- Holds the M3 x 16 hexagon screw that tensions a small toothed belt by pushing a sliding motor plate off a fixed pin.
- Distances are along the plate from the drive shaft's axis; heights are from the plate's face.
- Pin: 6 mm thick at 27, standing 5 mm above the plate.
- The plate has two M4 threads at 41, placed 8 mm either side of the centre line. It slides 5 mm toward the shaft and 1 mm away.
- A pulley 60.4 mm across turns about the drive shaft, from 6 mm up. The motor pulley's flange begins at 55.
- The belt's two spans pass 20 mm either side of the centre line.
- Push: up to 400 N. 400 a year.

The screw must meet the pin below its 5 mm top, so its thread lies 3.5 mm above the plate. That sets a block 7 mm high with the hole at half height.

Along the push it is 8 mm, which gives an M3 thread in aluminium plenty of length for 400 N. With the plate slid fully in, the near face still clears the large pulley by 1.8 mm. Across, 24 mm holds both M4 screws and stays well inside the belt.

The push acts low. It tips the block with 400 x 3.5 = 1,400 N mm, and over the 4 mm from the screws to the edge that is 350 N, shared by two M4. A block milled from bar with three drilled holes is all this needs. The 4.5 mm holes run straight down, so a key reaches the screws from the open side.

CAD program (FreeCAD, mm):

```python
"""Jack block.

The origin is the middle of its foot, on the plate's face and 41 from the drive shaft's axis; x points away from the shaft, and z up from the plate.
"""

import FreeCAD as App
import Part
from FreeCAD import Vector

CLEAR = {3: 3.4, 4: 4.5, 5: 5.5, 6: 6.6}
JACK_BLOCK_L, JACK_BLOCK_W, JACK_BLOCK_H, JACK_BLOCK_HOLES = 8, 24, 7, 16
MOTOR_JACK_D = 3  # it pushes the block away from the pin
UP = Vector(0, 0, 1)
LEFT = Vector(-1, 0, 0)
BOTH = (-1, 1)


def drill(shape, points, way, d, depth):
    return shape.cut([Part.makeCylinder(d / 2, depth, p, way) for p in points])


block = Part.makeBox(JACK_BLOCK_L, JACK_BLOCK_W, JACK_BLOCK_H, Vector(-JACK_BLOCK_L / 2, -JACK_BLOCK_W / 2, 0))
block = drill(block, [Vector(0, s * JACK_BLOCK_HOLES / 2, 0) for s in BOTH], UP, CLEAR[4], JACK_BLOCK_H)
block = drill(block, [Vector(JACK_BLOCK_L / 2, 0, JACK_BLOCK_H / 2)], LEFT, MOTOR_JACK_D, JACK_BLOCK_L)  # M3

result = block
Part.show(result)
```
